A driver's footrest hangs on the side of an aerator's hitch, and this part is its bolted root. The hitch offers a flat upright face from y -277 to 0 and z 135 to 316 (mm, y forward, z up), whose top drops from 316 at y -62 to 261 at y -122 and whose underside rises from y -60 to z 181 at y 0 and lies at z 168 to 174 behind y -234; a beam crosses in front at y 0. Its M8 holes lie at (-247,243), (-247,187), (-155,246), (-155,175) and (-30,200), and an M6 cover bolt passes at (-231,251). Welded to the outer face are a 28.6 mm tube along z 217 from y -160 back to -335, which takes the tractor's 7/8 inch support arm, and two cross plates at y -223 to -218 and -8 to -3; the cross plates bring 1,000 N from a foot 125 mm further out. Two per machine make 400 a year, used outdoors.

The foot's load peels the plate off the hitch: 1,000 N x 125 mm = 125 Nm. The plate pivots on its lower edge at z 135, and the two upper bolts sit about 110 mm above that, so they share 1.1 kN. That is light work for M8. The same bolts tie the aerator to the tractor's support arm. The arm bears on the tube only 14 mm out from the plate, so 2 kN up or down adds only 29 Nm, or 0.3 kN on the upper bolts. Sideways, as in a turn, it pulls harder: 2 kN at the tube's rear end levers about the bolts at y -155 and puts 2 kN x 180 / 92 = 3.9 kN on the two at y -247. Even with all of the foot's 1.1 kN that makes 5 kN on two bolts, and a single M8 of class 8.8 bears about 20 kN.

I use 5 mm S235, laser-cut, welded to the footrest and powder coated. The outline keeps to the hitch's face, so the whole plate is backed and no edge stands proud beside the driver's foot.

The front edge stops at y -3. This clears the beam by 3 mm and ends flush with the front cross plate, which is welded there. Bolt holes are 9 mm and the cover bolt's hole is 6.6 mm, so the welded footrest still goes on if it has drawn a little.

The part is flat, so the same piece serves left and right.

CAD program (FreeCAD, mm):

```python
"""Foot plate, drawn lying flat: x is the brief's y, y is the brief's z, and the thickness runs along z."""

import FreeCAD as App
import Part
from FreeCAD import Vector

PLATE_T = 5
M6 = 6.6
M8 = 9
HITCH_BOLTS = [(-247, 243), (-247, 187), (-155, 246), (-155, 175), (-30, 200)]
HITCH_EDGE = [(-62, 316, 20), (-122, 261, 20), (-277, 261, 22), (-277, 174, 12), (-234, 168), (-234, 135), (-60, 135, 20)]
PTO_COVER_EAR = (-231, 251)


def outline(*corners):
    """A polygon plate; a corner's third number is its radius."""
    points = [Vector(c[0], c[1], 0) for c in corners]
    body = Part.Face(Part.makePolygon(points + points[:1])).extrude(Vector(0, 0, PLATE_T))
    for c in corners:
        if len(c) == 3:
            middle = Vector(c[0], c[1], PLATE_T / 2)
            corner = min(body.Edges, key=lambda e: e.CenterOfMass.distanceToPoint(middle))
            body = body.makeFillet(c[2], [corner])
    return body


def hole(position, diameter):
    return Part.makeCylinder(diameter / 2, PLATE_T, Vector(*position, 0))


holes = [hole(p, M8) for p in HITCH_BOLTS] + [hole(PTO_COVER_EAR, M6)]
plate = outline((-3, 316, 4), *HITCH_EDGE, (-3, 178, 8)).cut(holes)

result = plate
Part.show(result)
```
